A robot's wrist tilts between two prongs, and this pin carries its undriven side. Measured inward from the prong's outer face, the prong has a 23 mm bore to a depth of 13.7 mm, with four M3 threads on a 31 mm circle round it. The wrist's 20 × 32 × 7 mm ball bearing starts at 15.5 mm, and its inner ring has to be supported endwise so that the wrist's end play can be shimmed out. Two leads, 3.5 and 3 mm thick, run through the middle in a plastic liner 16 mm outside, and lie in a loose coil over the outer face under a lid. When the forearm rolls at full torque, the bearing pushes sideways with about 630 N. The yearly need is 400.

The leads need the centre, so the pin is a tube with a 16 mm bore. Under the 20 mm bearing that leaves a 2 mm wall. It is turned from C45 and blackened. The bearing's middle lies 4 mm beyond the step, so 630 N gives 2.5 N m, and about 5 MPa in the thin section.

The part inside the prong is 23 mm across, and its step ends at 15 mm. That leaves 0.5 mm before the bearing for a shim, chosen at assembly to take out the end play. The thin journal goes on to 22.5 mm, level with the bearing's far face.

Both diameters are 0.02 mm under size, so the pin slides in from outside once the wrist hangs in place. A flange 38 mm across takes the four screws. It is only 2 mm thick, to leave the coil of leads its room under the lid.

CAD program (build123d, mm):

```python
"""J5 stub."""

import math
from dataclasses import dataclass
from build123d import *

DRAFT = 1.2
FORK_HALF = 46
WRIST_IDLE = 30.5
PITCH = {3: 0.5, 4: 0.7, 5: 0.8, 8: 1.25, 10: 1.5}
TAP_DRILL = {3: 2.5, 4: 3.3, 5: 4.2, 8: 6.8, 10: 8.5}
CLEAR = {3: 3.4, 4: 4.5, 5: 5.5, 8: 9, 10: 11}
LEAD_IN = 0.4
WAY = {"+X": Vector(1, 0, 0), "-X": Vector(-1, 0, 0), "+Y": Vector(0, 1, 0), "-Y": Vector(0, -1, 0), "+Z": Vector(0, 0, 1), "-Z": Vector(0, 0, -1)}


def polar(r, angles, centre=(0, 0)):
    return tuple((centre[0] + r * math.cos(math.radians(a)), centre[1] + r * math.sin(math.radians(a))) for a in angles)


def ring(circle, count, centre=(0, 0)):
    """Places on a bolt circle, half a step off the axes."""
    return polar(circle / 2, [(k + 0.5) * 360 / count for k in range(count)], centre)


def tangents(circles):
    """The outward normal of the tangent that leaves each circle."""
    normals = []
    for (x0, y0, r0), (x1, y1, r1) in zip(circles, [*circles[1:], circles[0]]):
        run = Vector(x1 - x0, y1 - y0)
        way, sine = run.normalized(), (r0 - r1) / run.length
        normals.append(way * sine + Vector(way.Y, -way.X) * math.sqrt(1 - sine * sine))
    return normals


def facing(face, level, at=(0, 0)):
    """The plane that looks along face at that level; at holds the other two coordinates, in the order x, y, z."""
    place = list(at)
    place.insert("XYZ".index(face[1]), level)
    return Plane(tuple(place), (0, 1, 0) if face[1] == "X" else (1, 0, 0), WAY[face])


@dataclass(frozen=True)
class Holes:
    """Like holes that enter at one level. kind: drill (through), tap, tap through, ream, sink (flat bottom), bore, pilot (fine-bored) or seat (fine-bored, with a lead-in)."""
    name: str
    face: str
    level: float
    at: tuple
    d: float
    depth: float
    kind: str = "drill"

    def profile(self):
        r, z = self.d / 2, -self.depth
        if self.kind == "tap":
            core, end = TAP_DRILL[self.d] / 2, z - 2 * PITCH[self.d]
            return ((0, 0), (r, 0), (r, z), (core, z), (core, end), (0, end - core * math.tan(math.radians(20))))
        if self.kind == "seat":
            return ((0, 0), (r + LEAD_IN, 0), (r, -LEAD_IN), (r, z), (0, z))
        return ((0, 0), (r, 0), (r, z), (0, z))


WRIST_SHIM = (23, 20.05, 0.5)
J5_BEARING = (20, 32, 7)


@dataclass(frozen=True)
class Stub:
    """Hollow journal on the idle side of a joint: flange above z = 0, journal below."""
    d: float
    bore: float
    length: float
    flange: tuple
    holes: tuple
    shoulder: tuple = ()  # for the inner ring: diameter, length
    mouth: float = LEAD_IN
    slots: tuple = ()  # angles of the slots for a puller's claws
    groove: tuple = ()  # for a snap ring: diameter, distance from the flange, width
    screw = 3


PULLER_SLOT, PULLER_GRIP = 10, 1.5
J5_STUB = Stub(J5_BEARING[0] - 0.02, 16, 22.5, (38, 2), ring(31, 4), (WRIST_SHIM[0] - 0.02, FORK_HALF - WRIST_IDLE - WRIST_SHIM[2]))


def lean(length, angle=DRAFT):
    return length * math.tan(math.radians(angle))


def outline(circles, inset=0.0, plane=Plane.XY):
    """The face whose edge runs anticlockwise round the circles, set in by inset."""
    normals, bends, edges = tangents(circles), [], []
    for k, (x, y, r) in enumerate(circles):
        before, after = normals[k - 1], normals[k]
        left = max(r - inset, min(r, 3)) if r > 0 else r - inset if r else 0
        centre = Vector(x, y) - (before + after) * ((left - r + inset) / max(1 + before.dot(after), 1e-6))
        bends.append((centre + before * left, Vector(-before.Y, before.X), centre + after * left))
    for (start, way, end), following in zip(bends, [*bends[1:], bends[0]]):
        if (end - start).length > 1e-6:
            edges.append(Edge.make_tangent_arc(start, way, end))
        edges.append(Edge.make_line(end, following[0]))
    return plane * Face(Wire(edges))


def slab(circles, plane, depth, draft=0.0, inset=0.0, edge=0.0):
    """An outline raised from its plane, with draft, and its far edge rounded."""
    with BuildPart() as part:
        if draft:
            loft([outline(circles, inset, plane), outline(circles, inset + lean(abs(depth), draft), plane.offset(depth))], ruled=True)
        else:
            extrude(outline(circles, inset, plane), depth, dir=plane.z_dir)
        if edge:
            fillet(part.faces().sort_by(Axis((0, 0, 0), plane.z_dir * depth))[-1].edges(), edge)
    return part.part


def turned(profile, plane=Plane.XY):
    """A profile of (radius, height) revolved about the plane's normal."""
    with BuildPart() as part:
        revolve(plane * Face(Wire.make_polygon([(r, 0, z) for r, z in profile])), Axis(plane.origin, plane.z_dir))
    return part.part


def holes(*sets):
    return [facing(s.face, s.level, at) * cutter for s in sets for cutter in [turned(s.profile())] for at in s.at]


def pockets(plane, screws, width, height):
    """Screw pockets that run out to the edge."""
    return [slab(((x, y, width / 2), (*polar(12, [a], (x, y))[0], width / 2)), plane, height) for x, y, a in screws]


def eased(profile, *corners):
    """The profile with a lead-in on the corners of these numbers."""
    out = []
    for k, p in enumerate(profile):
        near = [Vector(*profile[k - 1]), Vector(*profile[(k + 1) % len(profile)])]
        out += [tuple(Vector(*p) + (q - Vector(*p)).normalized() * LEAD_IN)[:2] for q in near] if k in corners else [p]
    return tuple(out)


def stub_profile(s):
    root = ((s.d / 2, -s.shoulder[1]), (s.shoulder[0] / 2, -s.shoulder[1]), (s.shoulder[0] / 2, 0)) if s.shoulder else ((s.d / 2, 0),)
    return eased(((s.flange[0] / 2, s.flange[1]), (s.bore / 2 + s.mouth, s.flange[1]), (s.bore / 2, s.flange[1] - s.mouth), (s.bore / 2, -s.length), (s.d / 2, -s.length),
                  *root, (s.flange[0] / 2, 0)), 0, 3, 4)


def stub_holes(s):
    return Holes("flange screws", "+Z", s.flange[1], s.holes, CLEAR[s.screw], s.flange[1])


def puller_slots(s):
    """They end under the inner ring's face, so that the shoulder stays closed all round."""
    return [(*polar(s.d / 2 + PULLER_GRIP - PULLER_SLOT / 2, [angle])[0], angle + 180) for angle in s.slots]


def stub(s, *seats):
    with BuildPart() as part:
        add(turned(stub_profile(s)))
        if s.groove:
            across, start, width = s.groove
            with Locations((0, 0, -start - width)):
                add(washer(s.d + 1, across, width), mode=Mode.SUBTRACT)
        for cutter in holes(stub_holes(s), *seats) + pockets(Plane.XY, puller_slots(s), PULLER_SLOT, -s.length):
            add(cutter, mode=Mode.SUBTRACT)
    return part.part


def washer(d, bore, thick):
    with BuildPart() as part:
        Cylinder(d / 2, thick, align=(Align.CENTER, Align.CENTER, Align.MIN))
        Hole(bore / 2)
    return part.part


result = stub(J5_STUB)
```
